A quadcopter's four arms meet at its centre, flat between two plates. This piece sits among their roots and limits how far an arm can swing sideways when a propeller strikes something.

Measured from the aircraft's centre:
- The arms lie on the four diagonals and are 5.5 mm thick.
- Each root starts at 13 mm, 10 mm wide with 1.6 mm corners, and widens to 13 mm at 24 mm.
- M3 screws pass through 3.2 mm holes in each arm at 30 and 37 mm. A 3.4 mm fork in the root straddles another M3 screw at 21.6 mm.
- The motor stands at 147.5 mm and reacts with up to 0.38 N m, besides knocks.
- An arm must slide straight out without this piece being moved.

Outdoor use, dry. 3,000 a year.

Screws in clearance holes let an arm swing. With 0.1 mm of play at the screws and 0.2 mm at the fork, the motor can move about 2.2 mm to each side. A block that follows the root's flanks with 0.1 mm of clearance cuts that to about 1.1 mm while it sits centred, more when it shifts.

The shape is a 34 mm square with the four roots cut out of it, which leaves a cross. The roots widen outward, so each arm still slides free. The thickness is the arms' own 5.5 mm; anything thicker would hold the plates off the arms.

It is milled from 6061 plate, which is strong enough for a piece that only takes pressure on its flanks. A 20 mm centre hole saves weight and leaves 2.9 mm of metal behind each root. The outer corners are rounded to 0.8 mm. It needs no screws, because the plates and roots shut it in.

The model, in CadQuery:

```python
"""Arm key. The cross piece between the four arm roots, with a little play round each."""

import cadquery as cq

ARM_T = 5.5
ARM_ANGLES = (-45, -135, 135, 45)  # front left, front right, rear right, rear left
ARM_HALF = 6.5
ARM_ROOT = [(13, 5), (24, ARM_HALF)]
ROOT_RADIUS = 1.6
KEY_SIZE, KEY_PLAY, KEY_EDGE, CENTRE_HOLE = 34, 0.1, 0.8, 20

# The inner end of an arm with its play, run out past the corner of the key
ARM_SIDE = ARM_ROOT + [(KEY_SIZE, ARM_HALF)]
root = (
    cq.Workplane("XY")
    .polyline(ARM_SIDE + [(x, -y) for x, y in reversed(ARM_SIDE)])
    .close()
    .offset2D(KEY_PLAY, "intersection")
    .extrude(ARM_T)
    .edges("|Z")
    .edges("<X")
    .fillet(ROOT_RADIUS + KEY_PLAY)
)

key = cq.Workplane("XY").rect(KEY_SIZE, KEY_SIZE).extrude(ARM_T)
for angle in ARM_ANGLES:
    key = key.cut(root.rotate((0, 0, 0), (0, 0, 1), angle))

key = (
    key.edges("|Z")
    .filter(lambda e: max(abs(e.Center().x), abs(e.Center().y)) > KEY_SIZE / 2 - 0.01)
    .fillet(KEY_EDGE)
)
key = key.cut(cq.Workplane("XY").circle(CENTRE_HOLE / 2).extrude(ARM_T))

result = key
```
